A bronze drive nut turns inside the boss of a valve yoke, and this piece keeps it from rising. It screws into the boss, which is 65 mm across and threaded M52 x 1.5. Below the boss's top face, at 17 mm, lies the upper side of the drive nut's 50 mm collar, which needs 0.5 mm of float. The drive nut's 41.9 mm journal passes up through the middle and needs a bearing. A handwheel hub turns 7 mm above the boss. Shutting the valve presses the collar up with as much as 24 kN. The yoke stands outdoors, and 1,500 of these are wanted a year.

The float fixes the depth: the sleeve goes 16.5 mm into the boss, and a flange on the boss's top face sets that without measuring.

I turn it from 304 bar, with thread, thrust face and bore in one chucking so that the collar bears evenly. The bore is 42 mm, 0.05 mm a side round the journal.

Between its undercut and its chamfer the thread is 12.9 mm long. At 24 kN, with three quarters of that length in metal, it shears at about 16 MPa, so the fine pitch is ample.

The flange is 62 mm across, inside the 65 mm boss, and 5 mm thick, which leaves 2 mm under the turning hub. Two flats 55 mm apart take a spanner.

By itself the thread is held only by friction. When the wheel starts to open a tightly shut valve, the collar still presses up and drags the nut in the direction that unscrews it, with about 84 N m at 24 kN and a friction of 0.15. So once the nut is tight, and before the handwheel goes on, I have the flange locked to the boss, which is cast stainless of the same grade, by two TIG tacks 5 mm long with 3 mm legs, one at the foot of each flat and so below the flange's top. Even without the thread's friction they carry that drag at about 145 MPa, roughly half of what would break them. They are ground off to take the nut out.

The model, in build123d:

```python
"""Retaining nut."""

from build123d import *

BREAK = 0.5
BOSS_FLOOR = 163
BOSS_TOP = 190
UNDERCUT_W = 2.5
UNDERCUT_H = 1.1
COLLAR_H = 10
JOURNAL_D = 42
FLOAT = 0.5
KEEPER_THREAD, KEEPER_D, KEEPER_H, KEEPER_FLATS = 52, 62, 5, 55  # retaining nut, M52 x 1.5
KEEPER_L = BOSS_TOP - BOSS_FLOOR - COLLAR_H - FLOAT
UP = (Align.CENTER, Align.CENTER, Align.MIN)


def turned(outline, plane=Plane.XZ):
    """The solid of an outline of (radius, place along the axis); the axis is the plane's y."""
    with BuildPart(mode=Mode.PRIVATE) as solid:
        with BuildSketch(plane):
            with BuildLine():
                Polyline(*outline, close=True)
            make_face()
        revolve(axis=Axis(plane.origin, plane.y_dir))
    return solid.part


def threaded_end(diameter, shoulder, tip):
    """Outline of a fine thread from the undercut at its shoulder to its chamfered tip."""
    way, crest = (1 if tip > shoulder else -1), diameter / 2
    root, start = crest - UNDERCUT_H, shoulder + way * UNDERCUT_W
    return [(root, shoulder), (root, start), (crest, start), (crest, tip - way * UNDERCUT_H), (root, tip)]


def two_flats(flats, foot, height):
    """What is cut away to leave two flats."""
    with BuildPart(mode=Mode.PRIVATE) as cut:
        with Locations((flats, 0, foot), (-flats, 0, foot)):
            Box(flats, 4 * flats, height, align=UP)
    return cut.part


def keeper_outline():
    """From the thrust face up to the top of the flange, as (radius, z)."""
    flange = KEEPER_D / 2
    return [*threaded_end(KEEPER_THREAD, 0, -KEEPER_L)[::-1], (flange, 0), (flange, KEEPER_H - BREAK), (flange - BREAK, KEEPER_H)]


bore = JOURNAL_D / 2
with BuildPart() as nut:
    add(turned([*keeper_outline(), (bore, KEEPER_H), (bore, BREAK - KEEPER_L), (bore + BREAK, -KEEPER_L)]))
    add(two_flats(KEEPER_FLATS, 0, KEEPER_H), mode=Mode.SUBTRACT)  # a TIG tack to the boss at the foot of each flat locks the thread

result = nut.part
```
